This piece carries a drive sprocket's motor on the end of a chassis side beam. Datum: the sprocket's axis and the track's middle plane.

- The beam is a 70 mm square tube. Its end lies 218 mm ahead of the axis, its inner wall 35 mm from the middle plane, and it spans 30 below to 40 above the axis. A 6.35 mm end plate, welded to this piece too, closes it from 37 below to 75 above the axis.
- The motor's 19.05 mm mounting pad will be welded to this piece's far face. It spans 80 behind to 307 ahead, up to 88 above, and is cut out 10 mm clear of the wheel's disc.
- A wheel housing of 64 mm diameter crosses at 265 ahead and 63 below. The wheel's disc, 210 mm in diameter, starts 55 mm from the middle plane.

The track pulls the sprocket toward the beam with 8 kN in driving and up to 20.3 kN when a stone jams it at peak torque, in the middle plane. The motor's torque reaches 850 N m. Wet, gritty surroundings. We build 100 machines a year with two each.

Between the beam's wall at 35 and the wheel disc at 55 there are 20 mm. A flat plate lapped on the beam uses them best: 15.88 mm stock leaves 4 mm to the disc.

The pull acts 43 mm from the plate's middle and bends it sideways. At the beam's end the step in the lower edge leaves the plate 117 mm high, so a jam gives 20,300 × 43 / (117 × 15.88² / 6) = 178 MPa, plus 11 MPa direct. The middle of that height lies 21.5 mm above the axis, so torque and pull together add (850,000 + 20,300 × 21.5) / (15.88 × 117² / 6) = 36 MPa. S355, with its yield of 355 MPa, carries these 225 MPa, before the pad helps.

The outline is laser-cut, from 100 to 315 mm ahead of the axis, which gives 97 mm of lap on the beam. Past the beam's end the lower edge steps up from 66 to 20 mm below the axis, and so clears the wheel housing by 11 mm. The upper edge, at 80, leaves 8 mm under the pad's edge for a weld.

The part in FreeCAD (millimetres):

```python
"""Motor arm. Lapped on the beam's inner side; it passes between the last road wheel and the sprocket.

x runs ahead from the sprocket's axis and y up. z = 0 is a face of the plate, not the track's middle plane."""

import FreeCAD as App
import Part
from FreeCAD import Vector

SPROCKET_Y = -640
BEAM_REAR = -422
BEAM_UP = 5
STOUT = 15.88
PLATE_R = 4
END_LOW = 42  # from the beam's middle down to the end plate's lower edge
ARM_FROM, ARM_TIP, ARM_LOW, ARM_TIP_LOW, ARM_HIGH = 100, 315, 66, 20, 80  # from the sprocket's axis

beam_end = BEAM_REAR - SPROCKET_Y
outline = [
    Vector(ARM_FROM, -ARM_LOW, 0),
    Vector(beam_end, -ARM_LOW, 0),
    Vector(beam_end, BEAM_UP - END_LOW, 0),
    Vector(beam_end + END_LOW - ARM_TIP_LOW, -ARM_TIP_LOW, 0),
    Vector(ARM_TIP, -ARM_TIP_LOW, 0),
    Vector(ARM_TIP, ARM_HIGH, 0),
    Vector(ARM_FROM, ARM_HIGH, 0),
]
arm = Part.Face(Part.makePolygon(outline + outline[:1])).extrude(Vector(0, 0, STOUT))
corners = [e for e in arm.Edges if e.BoundBox.ZLength > STOUT / 2]
arm = arm.makeFillet(2 * PLATE_R, corners)

result = arm
Part.show(result)
```
